To make the robot turn wheels-down as it sinks, we want lift high up under its roof, on both sides. Please design the float body for one side; the same piece, turned round, must fit the other.

Datum: the middle of its underside; X along the robot, Y outward, Z up, mm. The roof above is a sphere of radius 787 with its centre at Y -115, Z -742. Two round bosses hang from it at X ±52. They are 8.4 across at Z 0 and widen slightly upward, and take 4.2 mm screws with 16 mm washers from below. Free room: X ±90, Y -20 to +20.

It should displace at least 165 ml, and keep doing so at 3 m depth and 35 °C for years. 40,000 a year.

Closed-cell foam gives the lift even if its skin is scratched; a hollow float would fill through one crack. It is foamed in a shut mould that parts at the flat underside.

The block is 150 x 38 mm and fills the height up to the roof, about 35 mm, with its top shaped to the same sphere. That uses water high in the robot, where lift rights it well, and gives about 187 ml, or 1.8 N before the foam's own weight.

The sides lean in by 2° and the corners are rounded to 8 mm for release. Two holes, 8.15 mm at the underside, go over the 8.4 mm bosses. The slight squeeze holds the block while the screws and washers go in. It is symmetrical end to end, so one mould serves both sides. Creep under pressure at 3 m has to be tested.

The part in FreeCAD (millimetres):

```python
"""Buoyancy block. Closed-cell foam under the roof, which rights the robot in the water."""

import math
import FreeCAD as App
import Part
from FreeCAD import Vector

WALL = 3
CROWN, ROOF_R = 220, 790                      # the roof is a sphere
FOAM_Y, FOAM_Z, FOAM_L, FOAM_W, FOAM_POST_X = 115, 172, 150, 38, 52
SIDES = (1, -1)


def tan(angle):
    return math.tan(math.radians(angle))


def post(d, start, end, draft=0.6):
    """A round boss or pin, d across at start, that narrows toward end."""
    height = end - start
    return Part.makeCone(d / 2, d / 2 - height * tan(draft), height, Vector(0, 0, start))


def rounded_rectangle(length, width, corner, z):
    """A closed wire at height z, centred on the Z axis."""
    x, y = length / 2 - corner, width / 2 - corner
    centres = [(x, y), (-x, y), (-x, -y), (x, -y)]
    arcs = [Part.makeCircle(corner, Vector(cx, cy, z), Vector(0, 0, 1), 90 * k, 90 * (k + 1))
            for k, (cx, cy) in enumerate(centres)]
    edges = []
    for k, arc in enumerate(arcs):
        following = arcs[(k + 1) % 4]
        edges += [arc, Part.makeLine(arc.Vertexes[-1].Point, following.Vertexes[0].Point)]
    return Part.Wire(edges)


def slab(length, width, start, end, draft, corner):
    """A rectangle at height start that narrows toward end."""
    less = abs(end - start) * tan(draft)
    wires = [rounded_rectangle(length - 2 * inset, width - 2 * inset, corner - inset, z)
             for z, inset in ((start, 0), (end, less))]
    return Part.makeLoft(wires, True, True)


foam = slab(FOAM_L, FOAM_W, 0, 50, 2, 8)
foam = foam.common(Part.makeSphere(ROOF_R - WALL, Vector(0, -FOAM_Y, CROWN - ROOF_R - FOAM_Z)))
foam = foam.cut([post(8.15, 0, 50, -0.6).translated(Vector(s * FOAM_POST_X, 0, 0)) for s in SIDES])

result = foam
Part.show(result)
```
